A pool robot carries seven small rollers at its ends and under its belly, so that it rolls over edges and doesn't scrape tiles or liner. Each turns freely on a fixed 4 mm stainless wire in a pocket 14.4 mm wide and 19 mm across, whose floor lies 10 mm behind the wire's axis. The hull's skin lies up to 4 mm in front of that axis, and the tread should stand at least 4 mm proud of it. When both tracks push at their limit against one edge, a roller takes 125 N. It runs in chlorinated water with sand and gets no maintenance. We need 140,000 a year.

Standing 4 mm proud with the axis 4 mm deep needs a radius of at least 8 mm, and the pocket allows 9.5 mm. The roller is 17 mm across, which leaves 1 mm or more all round for grit to pass.

Acetal runs on stainless wire with water as its only lubricant, and doesn't corrode. The hub is 13 mm long, so 125 N over 4 × 13 mm is only 2.4 MPa on average. The bore is 4.24 mm in the middle and opens to 4.4 mm at both ends, which gives draft both ways. The hub stands past the 10 mm tread, so only its small ends can rub the pocket's sides, with 0.7 mm of play at each.

At 140,000 a year it is injection moulded in a plain two-part tool, parted at the crown of the tread. Rim and hub are thin rings on a 2.4 mm web with three ribs a side, so nothing is thick enough to sink. Rounded tread edges spare the liner.

The model, in FreeCAD:

```python
"""Bumper roller."""

from math import radians, tan

import FreeCAD as App
import Part
from FreeCAD import Vector

SIDES = (-1, 1)
BUMPER_D = 17.0
ROLLER_W = 10.0
SPINDLE_D = 4.0


def slope(angle):
    return tan(radians(angle))


def oblong(x0, x1, y0, y1, z, inset=0.0):
    x0, x1, y0, y1 = x0 + inset, x1 - inset, y0 + inset, y1 - inset
    return Part.makePolygon([Vector(x0, y0, z), Vector(x1, y0, z), Vector(x1, y1, z), Vector(x0, y1, z), Vector(x0, y0, z)])


def pad(x0, x1, y0, y1, z0, z1, draft):
    """A block of these sizes at z0 that narrows toward z1, which may lie below."""
    return Part.makeLoft([oblong(x0, x1, y0, y1, z0), oblong(x0, x1, y0, y1, z1, abs(z1 - z0) * slope(draft))], True, True)


def roller(d):
    r, w = d / 2, ROLLER_W / 2
    half = [(SPINDLE_D / 2 + 0.2, 6.5), (4.3, 6.5), (4.4, 1.2), (r - 2.2, 1.2), (r - 2.1, w), (r - 0.25, w)]
    outline = [(x, -z) for x, z in half] + [(r, 0)] + half[::-1] + [(SPINDLE_D / 2 + 0.12, 0)]
    points = [Vector(x, 0, z) for x, z in outline]
    section = Part.Face(Part.makePolygon(points + points[:1]))
    wheel = section.revolve(Vector(0, 0, 0), Vector(0, 0, 1), 360)

    rims = []
    for e in wheel.Edges:
        if isinstance(e.Curve, Part.Circle):
            radius, z = e.Curve.Radius, abs(e.Curve.Center.z)
            if (radius > r - 0.5 and z > 1) or (radius > 4 and z > 6):
                rims.append(e)
    wheel = wheel.makeFillet(1.3, rims)

    ribs = [pad(3.5, r - 1.8, -0.7, 0.7, 0, s * (w - 0.4), 1) for s in SIDES]
    return wheel.multiFuse([rib.rotated(Vector(0, 0, 0), Vector(0, 0, 1), angle) for angle in (0, 120, 240) for rib in ribs]).removeSplitter()


result = roller(BUMPER_D)
Part.show(result)
```
